A slide's carriage runs against a steel stop bolt at each end of its stroke. The bolt needs a soft tip that takes the blow, time after time.

- Blow: 1.915 kg at 400 mm/s, with 19.8 N of air thrust behind it, from a flat aluminium face.
- The bolt is M8. Its end has a round pocket on the axis, 4.0 mm across and 3 mm deep.
- At rest the carriage's face stands 3 mm from the bolt's end. It must never come within 2 mm, where it would hit the end plate.
- For the first 2 mm from the bolt's end, the tip is surrounded by an 8.4 mm hole, which it must not jam in when squeezed.
- It has to stay in the bolt without glue, at -10 to 60 °C, with some grease about.
- 6,000 a year.

The tip has 1 mm in which to absorb ½ × 1.915 × 0.4² = 0.153 J. That takes a stiff elastomer: TPU of 55 Shore D, with a modulus near 80 MPa.

A pad 6.5 mm across and 3 mm thick has a stiffness of 80 × 33.2 / 3 = 885 N/mm. With the air's push it gives 0.61 mm at 540 N and leaves 0.4 mm. If heat halves the modulus it gives 0.88 mm, still short of 1 mm. Squeezed by a fifth, it swells to about 7.3 mm, clear of the 8.4 mm hole.

The stem is 4.1 mm in a 4.0 mm pocket, with a 4.3 mm barb 1 mm in, and tapers to 3.2 mm so that it can be started. At 2.9 mm long it nearly fills the pocket, so the middle of the pad is backed too.

Injection moulding makes pad, stem and barb in one shot. The pad's striking edge is rounded by 0.75 mm.

The model, in FreeCAD:

```python
"""Stop tip."""

import FreeCAD as App
import Part
from FreeCAD import Vector

EDGE = 0.3
TIP_D, TIP_T = 6.5, 3  # urethane of 55 Shore D: full load at top speed squeezes it 0.6, and the carriage stays 0.4 off the plate
STEM_D = 4
STEM_L = 2.9
STEM_GRIP = 0.1
BARB_D, BARB_AT, STEM_END_D = 4.3, 1, 3.2  # a barb keeps the tip in the bolt


def half_section(points):
    """A face of (radius, height) corners, to be revolved."""
    corners = [Vector(r, 0, z) for r, z in points]
    return Part.Face(Part.makePolygon(corners + corners[:1]))


tip = Part.makeCylinder(TIP_D / 2, TIP_T, Vector(0, 0, -TIP_T))
tip = tip.makeFillet(TIP_T / 4, [e for e in tip.Edges if abs(e.CenterOfMass.z + TIP_T) < 0.001])
stem = (STEM_D + STEM_GRIP) / 2
section = half_section([(0, 0), (stem, 0), (stem, BARB_AT - EDGE), (BARB_D / 2, BARB_AT), (BARB_D / 2, BARB_AT + EDGE), (STEM_END_D / 2, STEM_L), (0, STEM_L)])
tip = tip.fuse(section.revolve(Vector(0, 0, 0), Vector(0, 0, 1), 360)).removeSplitter()

result = tip
Part.show(result)
```
